Six insulated bushings lead the conductors of an outdoor breaker through its tank walls. One ring holds each bushing's brittle collar on its seat. Heights are from the seat's face, in mm.

- Collar: 114 across, top at 18. A 1 mm film on it covers diameters 102 to 114; only there may the ring press.
- Four M8 studs, 30 to either side of the axis and 70 above and below it, ending at height 36. Each nut gets 4 N m; together they must give about 9 kN.
- The line's pull tries to tip the collar with 145 N m.
- The next ring's axis is 135 to the side.
- The seat is 116 across.
- Before the sheds, up to 105 across, are moulded on, the ring is passed over the bushing's outer end. Its neck is 92 across, and on four of the six it bends by 40 degrees just beyond the collar.
- Weather, -40 to +40 °C.
- Yearly need: 18,000.

Four nuts at 4 N m give 4 x 4,000/(0.22 x 8) = 9.1 kN. The studs stand 76 mm from the axis, but the ring presses at about 54 mm, so their pull tries to roll its section over. Averaged round the ring that is 9,000 x 22/2π = 32 N m. A flat ring 14 mm wide and 6 mm thick would see 32,000 x 6/(14 x 6²) = 380 MPa, far beyond what A380 bears. A skirt 17 mm deep therefore stiffens the 6 mm flange, and gussets carry it out into the four ears.

The skirt ends 2 mm above the seat, so all the force goes into the collar. It fits round the collar with 1 mm to spare and opens by 2 mm a side toward its end, to pass the bent bushings. The bore is 102 mm.

At 130 mm across, neighbours stay 5 mm apart. With 18,000 a year a die pays. It parts at the pressing face, and the walls taper away from there. The ring is powder-coated.

CAD program (CadQuery, mm):

```python
"""Clamp ring. A die-cast ring with a skirt and four gusseted ears. It bears on the collar alone, and 4 N m on each nut clamp that with 9 kN.

The ring then bears 130 MPa. The collar stays flat on its seat up to 160 N m and tips at 460; 500 N on the terminal give 145.

z = 0 is the pressing face, 19 above the seat's face; z runs outward, away from the seat."""

import math
import cadquery as cq


def polar(radius, angle, centre=(0, 0)):
    return (centre[0] + radius * math.cos(math.radians(angle)), centre[1] + radius * math.sin(math.radians(angle)))


def heading(a, b):
    return math.degrees(math.atan2(b[1] - a[1], b[0] - a[0]))


SIDES = (-1, 1)
ORIGIN = (0, 0)
CLEAR = {4: 4.5, 5: 5.5, 6: 7, 8: 9, 10: 11}  # ISO 273 clearance holes
NECK_D = 92
CLAMP_T = 6
CLAMP_D = 130
CLAMP_BORE = 102
CLAMP_SKIRT = 17
CLAMP_WALL = 7
CLAMP_FLARE = 2  # inside the skirt, so that the ring passes a splayed bushing's knee
CLAMP_GUSSET = (66, 78)  # between these radii the gussets run out into the ears
CLAMP_POCKET = ((79, 5), (63.5, 11))  # between an ear's two gussets: radius and half width at each end
CLAMP_EAR = (11, 20, 12)  # radii at its tip, at its root, and of its blends
CLAMP_GATE = (12, 2)
CLAMP_BOLTS = [(a * 30, b * 70) for a in SIDES for b in SIDES]

(tip, root, blend), bore = CLAMP_EAR, CLAMP_D / 2 - CLAMP_WALL
pocket = [*CLAMP_POCKET, *[(r, -half) for r, half in reversed(CLAMP_POCKET)]]
angles = sorted(heading(ORIGIN, at) for at in CLAMP_BOLTS)

# from an ear's axis: the direction square to its flanks, and where its blends meet the rim
reach = math.dist(ORIGIN, CLAMP_BOLTS[0])
flank = math.degrees(math.acos((root - tip) / (reach - NECK_D / 2)))
flank_distance = NECK_D / 2 * math.cos(math.radians(flank)) + root
foot = flank - math.degrees(math.acos((flank_distance + blend) / (CLAMP_D / 2 + blend)))

plan = cq.Workplane("XY").moveTo(*polar(CLAMP_D / 2, angles[0] - foot))
for angle, following in zip(angles, angles[1:] + [angles[0] + 360]):
    at = polar(reach, angle)
    before, after = [polar(CLAMP_D / 2 + blend, angle + side * foot) for side in SIDES]
    plan = (
        plan.threePointArc(polar(-blend, angle - (foot + flank) / 2, before), polar(-blend, angle - flank, before))
        .lineTo(*polar(tip, angle - flank, at))
        .threePointArc(polar(tip, angle, at), polar(tip, angle + flank, at))
        .lineTo(*polar(-blend, angle + flank, after))
        .threePointArc(polar(-blend, angle + (foot + flank) / 2, after), polar(CLAMP_D / 2, angle + foot))
        .threePointArc(polar(CLAMP_D / 2, (angle + following) / 2), polar(CLAMP_D / 2, following - foot))
    )
outline = plan.close().val()

core = (
    cq.Workplane("XY")
    .placeSketch(cq.Sketch().polygon([*pocket, pocket[0]]).vertices().fillet(2))
    .extrude(-CLAMP_SKIRT, taper=-2)
    .faces(">Z")
    .edges()
    .fillet(1)
)

part = cq.Workplane(outline).toPending().extrude(-CLAMP_SKIRT, taper=1.5)
for angle in angles:
    part = part.cut(core.rotate((0, 0, 0), (0, 0, 1), angle))
skirt = (
    cq.Workplane("XZ")
    .polyline([
        (bore, 0),
        (CLAMP_GUSSET[1], 0),
        (CLAMP_GUSSET[0], -CLAMP_SKIRT),
        (bore + CLAMP_FLARE, -CLAMP_SKIRT),
    ])
    .close()
    .revolve(360, (0, 0, 0), (0, 1, 0))
)
part = part.intersect(skirt)
part = part.union(cq.Workplane(outline).toPending().extrude(CLAMP_T, taper=3))
part = part.edges().filter(lambda e: e.geomType() == "CIRCLE" and abs(e.radius() - bore) < 0.01).fillet(0.8)

# the gate's stub
part = part.union(
    cq.Workplane("XY", origin=(CLAMP_D / 2 - 2, 0, 0))
    .box(2.1, CLAMP_GATE[0], CLAMP_GATE[1], centered=(False, True, False))
)
for d, places in ((CLAMP_BORE, [ORIGIN]), (CLEAR[8], CLAMP_BOLTS)):
    for x, y in places:
        part = part.cut(cq.Workplane(obj=cq.Solid.makeCone(d / 2, d / 2 + 0.4, CLAMP_T, cq.Vector(x, y, 0))))

result = part
```
